- Seals a drone's dome to its hub plate against dust and splashes. The dome comes off for service, so the seal must recover.
- Datum: hub axis, x along arm 1; six arms, every 60°.
- The plate is a hexagon, 214 mm across flats, with its corners on the arms; they are cut off square at 118 mm from the axis.
- The dome's hollow has a radius of 102.5 mm; behind the front panel it reaches out to y = -103.5, 44 mm wide. At each arm its flange widens inward, to 24.5 mm round a point at radius 104. The flange's lower inner edge is rounded by 2.5 mm.
- Spacers, 6 mm in diameter and 2 mm high, stand at (±37, ±90) and set the gap.
- A 3.7 mm locating peg passes at (-35.5, -100.5).
- On each arm stands a block 12 mm wide, from radius 94 outward.
- 40 a year.

The spacers fix the gap at 2 mm, so I choose 3 mm closed-cell EPDM foam, which doesn't soak up water. Squeezed by a third, it takes up the waviness of a thin dome without pushing hard on it, and it springs back when the dome is lifted. One ring cut by laser has no joints to leak.

Its outer edge follows the plate's hexagon; only its tips beside the notches stand 1.5 mm past the plate's cut corners, which does no harm. The inner edge lies at radius 101, and at the arms 24 mm round the given points, so it keeps to the flange within a millimetre or two, and within 4 mm at the front panel. The band is narrowest in the middle of each flat, at 6 mm. The dome touches about 4 mm of that, and 3 mm at the front panel; because of the flange's round, only 2 mm and 1 mm of it are squeezed by the full third. That is the seal's weakest stretch: it will do for splashes, not for a jet, and the dome's rim must not be trimmed short there.

Notches 14 mm wide, from radius 91 outward, clear the blocks by 1 mm at the sides and 3 mm at the end. The holes for the spacers are 6 mm, so the foam holds them in place while the dome goes on. The peg's hole is 4 mm.

The model, in build123d:

```python
"""Dome gasket."""

import math
from build123d import *

HUB = 107
PEG_HOLE = 4
RIM_SCREW = (90, 37)  # a spacer's place, in the axes of a sector between two arms
KEY = (100.5, -35.5)
GASKET = 3
SPACER_D = 6
DOME_R = 104
NICHE_R = 23  # scallop over each arm
NOTCH_W, NOTCH_AT, TRIM_R = 14, 91, 5  # round each root block


def turned(angle, x, y=0):
    """A point of an arm's or a sector's own axes, in the hub's."""
    c, s = math.cos(math.radians(angle)), math.sin(math.radians(angle))
    return x * c - y * s, x * s + y * c


RIM_SCREWS = [turned(a, RIM_SCREW[0], s * RIM_SCREW[1]) for a in (90, 270) for s in (-1, 1)]
DOME_KEY = turned(270, *KEY)

with BuildPart() as gasket:
    with BuildSketch():
        RegularPolygon(HUB, 6, major_radius=False)
        with BuildSketch(mode=Mode.SUBTRACT):
            Circle(DOME_R - 3)
            with PolarLocations(DOME_R, 6):
                Circle(NICHE_R + 1, mode=Mode.SUBTRACT)
        with PolarLocations(NOTCH_AT + 25, 6):
            RectangleRounded(50, NOTCH_W, TRIM_R, mode=Mode.SUBTRACT)
        with Locations(*RIM_SCREWS):
            Circle(SPACER_D / 2, mode=Mode.SUBTRACT)
        with Locations(DOME_KEY):
            Circle(PEG_HOLE / 2, mode=Mode.SUBTRACT)
    extrude(amount=GASKET)

result = gasket.part
```
